- Front half of a toy robot's body, which carries its boards and hips. Children drop it; 100,000 a year.
- Datum: x from the middle, y up from the waist, z forward from the seam. Body from y -42 to 43.
- Rear half: six screw towers ending at z 7, at (±24, 36.6), (±39, 7), (±21, -35.6).
- Neck: 20 mm journal, vertical, at y 43. It turns ±45° between stops in this half, which meet a lug 7 mm wide that reaches 16.5 mm forward of its axis, from y 37.8 to 39.4. Shoulders: 10 mm journals at (±45, 28.5), rising 18° outward.
- Legs at x ±41 swing ±10° on 3 mm pins at y -23, z 0 and y -17, z 13. They carry 4 N. Two 1.2 mm motor leads for each leg pass through the underside at x ±28.5, in the seam.
- Centring springs, 4.8 mm, at y -9.5, from z 2.5 to 12.5.
- Yoke behind the pins: screws at (±27, -23).
- Main board at z 9, screws (±27, ±9). Chest board's front at z 21.2, screws (±19, 2), (0, -26).
- Chest plate screws (±29, 18). Lenses at y 15, x 0 and ±15.5, seated at z 32.4.
- Hip caps, 16 mm, in the seam at (±58.2, -22.7), rising 17° outward. Three keys pass through the belly.

Nearly everything here arrives from behind, so I make one ABS moulding that opens straight along z, with 1.8 mm walls and 1 to 1.5° of draft outside.

Neck and shoulder journals get half seats in the rim, 3.4 mm long, and the rear shell closes them. No slides are needed. The hip pins drop into slots in pairs of ribs that open rearwards; the slot for the upper pin simply runs 13 mm deeper. Posts centre the springs.

The opening under each thigh is 12.1 mm wide, and its front end stops the forward leg bar at 10°, so the shell itself limits the stride. Bosses of 5.5 mm with 2.15 mm pilots rise to the main board and the rear towers, and smaller ones of 4.6 mm to the chest board.

From outside, the cavity forms a sunken tray for the three lenses and two cups for the chest plate's posts, whose screws come from within. A lip 1.2 mm high locates the rear shell.

CAD program (CadQuery, mm):

```python
"""Torso front."""

import math
import cadquery as cq

WALL, THIN_WALL, RIB = 1.8, 1.6, 1.3
DRAFT, RIB_DRAFT, DOME_DRAFT = 1, 0.6, 1.5
LIP, LIP_PLAY = 1.2, 0.1
PLAY = 0.2
DEEP = 60  # further than any shell reaches from its seam
BOARD = 1.2
PILOT = 2.15
CLEAR = 2.9
BOSS = 5.5
SMALL_PILOT = 1.6
SMALL_BOSS = 4.6
SEAT = 1.6
LUG, LUG_OUT = 1.4, 3.6  # the lugs that hold a cap in a seam
COLLAR_D = 20
COLLAR_FLANGE = 26
COLLAR_LUG = (7, 16.5)
NECK_STOP = 2
PEG_D = 10
PEG_FLANGE = 14
SEAT_LONG = 3.4
FLANGE = 1.6
NECK_TURN = 45
TORSO_Z, TORSO_TOP, TORSO_BOTTOM = 100, 43, -42
TRUNK = [(0, -41), (13, -40.6), (27, -38.6), (38, -31.5), (43.8, -20.5), (45.2, -10), (46.2, 0), (49.2, 7.5), (50.2, 16), (48.6, 27), (44.5, 37), (37.5, 43.3), (27, 46), (14, 47.2), (0, 47.5)]
TRUNK_CROWN, TRUNK_FULL = (-3, 3, 3, 9), 2.6
CHEST_DEEP = 36
THIGH = [(38, -68), (54, -62), (61.3, -48), (61.5, -37), (59.5, -27), (56.3, -17), (51.5, -7.5), (45, 0), (35, 2.5), (24, -6), (16.5, -23), (13.7, -42), (20, -61)]
THIGH_CROWN, THIGH_FULL = (37, 39, -38, -35), 2.3
THIGH_DEEP = 26
FLANK, FLANK_TILT = (45, 28.5), 18  # middle of the flat that a shoulder turns on, and the rise of its axis
TORSO_SCREWS = [(s * x, y) for s in (-1, 1) for x, y in ((24, 36.6), (39, 7), (21, -35.6))]
TORSO_JOINT, TORSO_LIP_END = 7, -33  # the towers reach this far into the front shell; the underside has no lip
PLATE_SCREWS, PLATE_SEAT = [(-29, 18), (29, 18)], 24
PORT_Y = 15
PORT_PITCH = 15.5
LENS_Z = 32.4
LENS_FLANGE = 10.6
POWER_KEY = [(0, -11.3), (8.8, -7.3), (6.3, -2.3), (-6.3, -2.3), (-8.8, -7.3)]
SIDE_KEY = [(2, -21.5), (10.3, -21.5), (15, -15.2), (10.8, -11), (2, -14.4)]
KEY_BEZEL = [(0, -23.2), (11.2, -23.2), (17, -15.2), (9.6, -3.6), (6.8, -1.2), (0, -1.2)]
BEZEL_RISE = 1
KEY_GAP = 0.25
CHEST_BOARD_Z = 20
CHEST_SCREWS = [(-19, 2), (19, 2), (0, -26)]  # the first two also carry the keys
CARRIER_Z = 26.6
CARRIER_ARM = (2, 1)
MAIN_BOARD_Z = 9
MAIN_SCREWS = [(x, y) for x in (-27, 27) for y in (-9, 9)]
HIP_CAP = (58.2, -22.7)
HIP_CAP_TILT = 17
HIP_CAP_D = 16
HIP_CAP_FOOT = -4.8
LEG_X = 41
HIP_Z = 77
STRIDE = 10
LINK_AHEAD, LINK_ABOVE = 13, 6
LEG_PIN = 3
HIP_PIN = 16
PIN_PLAY = 0.1
EYE_HALF = 5.8
ROD_WIDE = 6
LEG_GUIDE = EYE_HALF + 0.25
TAIL = 13.5
TAIL_WIDE = 5
SPRING_GUIDE = (3.6, 5)
HIP_FORK = (6.4, 7.9)
HIP_SPRING_LONG = 10
YOKE_SCREW_X = 27
WIRE_X = 28.5
WIRE_WAY = 4.4


def grade(degrees):
    return math.tan(math.radians(degrees))


def whole(half):
    """A symmetric outline from its right half, which runs from the bottom to the top."""
    return half + [(-x, y) for x, y in reversed(half) if x]


def cornered(half):
    """The same for a straight-sided outline: a point on the middle line stays only where it is a corner."""
    points = whole(half)
    return [p for k, p in enumerate(points) if p[0] or p[1] != points[k - 1][1]]


def flipped(outline):
    return [(-x, y) for x, y in reversed(outline)]


def rect(x0, x1, y0, y1):
    (x0, x1), (y0, y1) = sorted((x0, x1)), sorted((y0, y1))
    return [(x0, y0), (x1, y0), (x1, y1), (x0, y1)]


def turned(outline, angle, at=(0, 0)):
    c, s = math.cos(math.radians(angle)), math.sin(math.radians(angle))
    return [(at[0] + x * c - y * s, at[1] + x * s + y * c) for x, y in outline]


def shrunk(outline, by):
    """A polygon with each side moved inward."""
    points = [cq.Vector(*p) for p in outline]
    inward = [cq.Vector(0, 0, 1).cross(b - a).normalized() for a, b in zip(points, points[1:] + points[:1])]
    return [p + (a + b) * (by / (1 + a.dot(b))) for p, a, b in zip(points, inward[-1:] + inward[:-1], inward)]


def stations(outline, by, count=40):
    """Evenly spaced points on the smooth curve through an outline, moved inward."""
    curve = cq.Edge.makeSpline([cq.Vector(*p) for p in outline], periodic=True)
    return [curve.positionAt(k / count) + cq.Vector(0, 0, 1).cross(curve.tangentAt(k / count)) * by for k in range(count)]


def hoop(points, z):
    edge = cq.Edge.makeSpline([p + cq.Vector(0, 0, z) for p in points], periodic=True, parameters=list(range(len(points) + 1)))
    return cq.Wire.assembleEdges([edge])


def group(solids):
    return cq.Workplane().newObject(solids)


def tapered(outline, z0, z1, r=0, inset=0, draft=DRAFT):
    """A prism that has the outline at z0, corners of radius r, and narrows toward z1 by the draft."""
    ends = [(z0, inset), (z1, inset + abs(z1 - z0) * grade(draft))]
    foot, top = ([cq.Vector(p.x, p.y, z) for p in shrunk(outline, by)] for z, by in ends)
    sides = [(foot[k - 1], foot[k], top[k], top[k - 1]) for k in range(len(outline))]
    faces = [cq.Face.makeFromWires(cq.Wire.makePolygon(corners, close=True)) for corners in (foot, top, *sides)]
    prism = cq.Solid.makeSolid(cq.Shell.makeShell(faces)).fix()
    return prism.fillet(r, [e for e in prism.Edges() if abs(e.Center().z - (z0 + z1) / 2) < 0.01]) if r else prism


def cone(at, d, z0, z1, draft=RIB_DRAFT):
    """A round pin of diameter d at z0 that narrows toward z1 by the draft."""
    foot, way, high = cq.Vector(*at, z0), cq.Vector(0, 0, math.copysign(1, z1 - z0)), abs(z1 - z0)
    if draft:
        return cq.Solid.makeCone(d / 2, d / 2 - high * grade(draft), high, foot, way)
    return cq.Solid.makeCylinder(d / 2, high, foot, way)


def holes(places, d, z0, z1):
    return group([cone(at, d, z0, z1, 0) for at in places])


def ribs(outlines, z0, z1):
    """To cut from the room of a shell: ribs whose free edge lies at z0."""
    return group([tapered(outline, z0, z1, draft=-RIB_DRAFT) for outline in outlines])


def bosses(places, z0, z1, d=BOSS, pilot=PILOT):
    """To cut from the room of a shell: screw bosses whose mouth lies at z0, cored down to the wall."""
    tubes = [cone(at, d, z0, z1, -RIB_DRAFT) for at in places]
    return group([tube.cut(cone(at, pilot, z0, z1)) for tube, at in zip(tubes, places)] if pilot else tubes)


def half_seat(at, angle, d, u0, u1, z=0):
    """The notch in a shell's rim for a round piece that lies in the seam, or z beyond it, from u0 to u1 along its axis."""
    plane = cq.Plane((*at, z), (0, 0, 1), (*turned([(1, 0)], angle)[0], 0))
    return (
        cq.Workplane(plane)
        .workplane(offset=u0)
        .moveTo(0, -d / 2)
        .threePointArc((d / 2, 0), (0, d / 2))
        .lineTo(-3 - z, d / 2 + 0.2)
        .lineTo(-3 - z, -d / 2 - 0.2)
        .close()
        .extrude(u1 - u0)
        .val()
    )


def cap_ribs(room, at, angle, d, foot):
    """In the room of a shell: spares the two notched ribs that hold a cap by its lugs."""
    pair = [turned(rect(foot - max(2.4, d / 7.5), foot + 12, s * (d / 2 + 0.8), s * (d / 2 + 0.8 + RIB)), angle, at) for s in (1, -1)]
    notch = rect(foot - 0.1, foot + LUG + 0.1, -d / 2 - LUG_OUT + 0.6, d / 2 + LUG_OUT - 0.6)
    return room.cut(ribs(pair, -LIP, DEEP)).union(group([tapered(turned(notch, angle, at), d / 5 + 0.2, -2, draft=-RIB_DRAFT)]))


def dome(rim, crown, deep, full, wall=0, past=0):
    """A smooth half body: the rim at Z = 0, drawn in to a flat crown (x0, x1, y0, y1) that deep. full: 2 is elliptic, more is squarer.
    With a wall it is the room inside, which may run past the seam."""
    outer, edge, deep = stations(rim, 0), stations(rim, wall), deep - wall
    (x0, x1), (y0, y1) = ((min(v), max(v)) for v in ([p.x for p in outer], [p.y for p in outer]))
    top = [cq.Vector(crown[0] + (crown[1] - crown[0]) * (p.x - x0) / (x1 - x0), crown[2] + (crown[3] - crown[2]) * (p.y - y0) / (y1 - y0), 0) for p in outer]
    levels = [(1, -past / deep)] if past else []
    for k in range(11):
        c, s = math.cos(k * math.pi / 20), math.sin(k * math.pi / 20)
        reach = (abs(c) ** full + s ** full) ** (-1 / full)
        levels.append((c * reach, s * reach))
    lean = deep * grade(DOME_DRAFT)
    return cq.Solid.makeLoft([hoop([t + (e - t - (e - t).normalized() * (lean * g)) * f for e, t in zip(edge, top)], deep * g) for f, g in levels])


def trunk_skin(wall=0, past=0):
    return cq.Workplane(obj=dome(whole(TRUNK), TRUNK_CROWN, CHEST_DEEP, TRUNK_FULL, wall, past))


def torso_flats():
    """The flat bottom, the two flanks and the flat top."""
    return whole([(FLANK[0] + (FLANK[1] - y) * grade(FLANK_TILT), y) for y in (TORSO_BOTTOM, TORSO_TOP)])


def torso_skin(wall=0, past=0):
    thigh = dome(THIGH, THIGH_CROWN, THIGH_DEEP, THIGH_FULL, wall, past)
    flats = tapered(torso_flats(), -(past + 1), DEEP, inset=wall - (past + 1) * grade(DRAFT))
    return trunk_skin(wall, past).union(group([thigh, thigh.mirror("YZ")])).intersect(group([flats]))


def lip():
    """The front shell carries a lip of half its wall, which ends above the underside."""
    face = torso_skin((WALL + LIP_PLAY) / 2).faces("<Z").val()
    band = tapered(rect(-2 * DEEP, 2 * DEEP, TORSO_LIP_END + LIP_PLAY, DEEP), -LIP - 1, 1, draft=0)
    return cq.Workplane(obj=cq.Solid.extrudeLinear(face, cq.Vector(0, 0, -LIP))).intersect(group([band]))


SPOOL_FOOT = -SEAT_LONG - PLAY
HIP_Y = HIP_Z - TORSO_Z
PORTS = [(-PORT_PITCH, PORT_Y), (PORT_PITCH, PORT_Y)]
KEYS, SLEEVES = [POWER_KEY, flipped(SIDE_KEY), SIDE_KEY], CHEST_SCREWS[:2]
YOKE_SCREWS = [(s * YOKE_SCREW_X, HIP_Y) for s in (1, -1)]
HIP_RIBS = [(s * (LEG_X + k * HIP_FORK[0]), s * (LEG_X + k * HIP_FORK[1])) for s in (1, -1) for k in (1, -1)]


def sided(at, angle):
    """A place and direction on the robot's left, and the same on its right."""
    return [(at, angle), ((-at[0], at[1]), 180 - angle)]


def stride_stop():
    """How far the slot under the thigh runs: its front end stops the parallel link."""
    return LINK_AHEAD + (HIP_Y + LINK_ABOVE - TORSO_BOTTOM - 0.2) * grade(STRIDE) + ROD_WIDE / 2 / math.cos(math.radians(STRIDE))


def torso_seats():
    seats = [half_seat((0, TORSO_TOP), 90, COLLAR_D + PLAY, -SEAT_LONG - 1, 1)]
    seats += [half_seat(at, angle, PEG_D + PLAY, -SEAT_LONG - 1, 1) for at, angle in sided(FLANK, FLANK_TILT)]
    seats += [half_seat(at, angle, HIP_CAP_D + 0.3, HIP_CAP_FOOT + 0.5, 3) for at, angle in sided(HIP_CAP, HIP_CAP_TILT)]
    for s in (1, -1):
        seats.append(tapered(rect(s * LEG_X - LEG_GUIDE, s * LEG_X + LEG_GUIDE, TORSO_BOTTOM - 2, TORSO_BOTTOM + WALL + 0.5), stride_stop(), -3, draft=-RIB_DRAFT))
        seats.append(half_seat((s * WIRE_X, TORSO_BOTTOM), -90, WIRE_WAY, -WALL - 1, 1))
    return seats


def torso_ribs(room):
    """Seats of neck, shoulders and hip caps."""
    half = COLLAR_FLANGE / 2 + 1.5 + NECK_STOP
    pads = [rect(-half, half, TORSO_TOP - SEAT_LONG, TORSO_TOP)]
    pads += [turned(rect(-SEAT_LONG, 0, -PEG_FLANGE / 2 - 1, PEG_FLANGE / 2 + 1), angle, at) for at, angle in sided(FLANK, FLANK_TILT)]
    room = room.cut(ribs(pads, -LIP, DEEP))
    for at, angle in sided(HIP_CAP, HIP_CAP_TILT):
        room = cap_ribs(room, at, angle, HIP_CAP_D, HIP_CAP_FOOT)
    return room


def pin_seats(above, ahead):
    return [half_seat((s * LEG_X, HIP_Y + above), 0, LEG_PIN + PIN_PLAY, -HIP_PIN / 2 - 0.5, HIP_PIN / 2 + 0.5, ahead) for s in (1, -1)]


def hip_ribs(room):
    """In the room of the front shell: the forks that the hip pins lie in, the springs' guides and the yoke's bosses."""
    seat = TAIL_WIDE / 2 + HIP_SPRING_LONG
    return (
        room.cut(ribs([rect(*x, TORSO_BOTTOM, HIP_Y + LINK_ABOVE + 6.5) for x in HIP_RIBS], -LIP, DEEP))
        .cut(ribs([rect(s * LEG_X - 3, s * LEG_X + 3, HIP_Y + TAIL - RIB / 2, HIP_Y + TAIL + RIB / 2) for s in (1, -1)], seat, DEEP))
        .cut(bosses([(s * LEG_X, HIP_Y + TAIL) for s in (1, -1)], seat - SPRING_GUIDE[1], DEEP, SPRING_GUIDE[0], None))
        .union(group(pin_seats(0, 0) + pin_seats(LINK_ABOVE, LINK_AHEAD)))
        .cut(bosses(YOKE_SCREWS, TORSO_JOINT - LIP, DEEP))
    )


def lens_tray(grown):
    half = LENS_FLANGE / 2 + 0.3
    return tapered(rect(-PORT_PITCH - half, PORT_PITCH + half, PORT_Y - half, PORT_Y + half), LENS_Z - grown, DEEP, r=half - 0.2 + grown, inset=-grown, draft=-DRAFT)


def plate_cups(grown):
    return [cone(at, BOSS + 0.4 + 2 * grown, PLATE_SEAT - grown, DEEP, -RIB_DRAFT) for at in PLATE_SCREWS]


neck_stop = turned([(COLLAR_LUG[1], -COLLAR_LUG[0] / 2)], 90 - NECK_TURN)[0][0] + 0.1
room = hip_ribs(torso_ribs(torso_skin(WALL, 4)))
room = (
    room.cut(ribs([rect(s * neck_stop, s * (neck_stop + NECK_STOP), TORSO_TOP + SPOOL_FOOT - FLANGE - 0.4, TORSO_TOP) for s in (1, -1)], 2, DEEP))
    .cut(bosses(TORSO_SCREWS, TORSO_JOINT, DEEP))
    .cut(ribs([rect(x - RIB / 2, x + RIB / 2, y + math.copysign(2, y), y + math.copysign(10, y)) for x, y in TORSO_SCREWS if abs(y) > 30], TORSO_JOINT + 1, DEEP))
    .cut(ribs([rect(x + s * 2, x + s * 4.2, y - RIB / 2, y + RIB / 2) for x, y in SLEEVES for s in (1, -1)], CARRIER_Z + CARRIER_ARM[1], DEEP))
    .cut(bosses(CHEST_SCREWS, CHEST_BOARD_Z + BOARD, DEEP, SMALL_BOSS, SMALL_PILOT))
    .cut(bosses(MAIN_SCREWS, MAIN_BOARD_Z, DEEP))
    .cut(group([lens_tray(THIN_WALL), *plate_cups(SEAT)]))
)

bezel = trunk_skin(-BEZEL_RISE).intersect(group([tapered(cornered(KEY_BEZEL), CARRIER_Z - 2, DEEP, r=1.5, inset=-0.2)]))
shell = (
    torso_skin()
    .union(bezel)
    .union(lip())
    .cut(room)
    .cut(group([lens_tray(0), *plate_cups(0), *torso_seats()]))
    .cut(group([tapered(key, CARRIER_Z, DEEP, r=1.2, inset=-KEY_GAP, draft=0) for key in KEYS]))
    .cut(holes([*PORTS, (0, PORT_Y)], 5.5, LENS_Z - 3, LENS_Z))
    .cut(holes(PLATE_SCREWS, CLEAR, PLATE_SEAT - 3, PLATE_SEAT))
)

result = shell
```
